A vacuum-formed ABS console shell, 3.6 mm thick, has to be held down on the steel flanges of a cabinet, with no fixing visible outside. Design the piece that joins them at each of four points; that makes 1,200 a year.

Take the flange's fixing hole as datum: 5.5 across, in 1.5 mm steel, reached from behind only. The flat flange runs on 11 mm inboard of it and at least 39 mm outboard. The shell's inner face meets the flange's plane 38 mm outboard of the hole. From there it leans inboard, 0.96 mm for each millimetre of height. The shell's edge should stay 0.5 mm clear of the flange. Allow for a pull of 50 N at each point, square to the flange. Indoors, at room temperature.

Since no screw may show, the piece is bonded inside the shell and screwed from behind the flange. I make it of ABS, which bonds to the ABS shell as one material. A 16 × 16 bar is sawn to 48 mm, with one end cut at the shell's lean, so two saw cuts and one hole finish it.

The slanting end is the glue face, 22 × 16 mm. The screw pulls about 30 mm inboard of its middle, so 50 N bends the joint with 1.5 N m, or roughly 1.2 MPa at its edge. The flat underside rests on the flange and sets the shell's height. A 3.4 hole, 13 deep, takes a 4.2 tapping screw and stops 3 mm short of the top.

The model, in CadQuery:

```python
"""Console block."""

import math
import cadquery as cq

HALF = 305
TOP = 1080
KNEE = (-107, 850)
BROW = (26, TOP)
NOSE_X = -195
NOSE_HALF = 232
SHELL = 3.6
BLOCK_SIDE = 16
BLOCK_LENGTH = 48
BLOCK_Y = 262
Y = cq.Vector(0, 1, 0)


def seam(low, high):
    """The plane on which a front shell sits: x up along the seam, z outward."""
    along = cq.Vector(high[0] - low[0], 0, high[1] - low[1]).normalized()
    return cq.Plane((low[0], 0, low[1]), along, along.cross(Y))


CONSOLE_SEAM = seam(KNEE, BROW)


def on(plane, x, z):
    """A point of the side view as seen on a seam: along it and out from it."""
    p = plane.toLocalCoords(cq.Vector(x, 0, z))
    return p.x, p.z


def facet_slope(plane):
    """How far a shell's side leans in for each millimetre out from its seam."""
    return (HALF - NOSE_HALF) / on(plane, NOSE_X, KNEE[1])[1]


holes = [0]

slope = facet_slope(CONSOLE_SEAM)
toe = HALF - BLOCK_Y - SHELL * math.hypot(1, slope)
corners = [(toe - BLOCK_LENGTH, 0), (toe, 0), (toe - slope * BLOCK_SIDE, BLOCK_SIDE), (toe - BLOCK_LENGTH, BLOCK_SIDE)]
block = cq.Workplane("YZ").polyline(corners).close().extrude(BLOCK_SIDE / 2, both=True)
drill = cq.Workplane("XY").pushPoints([(0, y) for y in holes]).circle(3.4 / 2).extrude(13)

result = block.cut(drill)
```
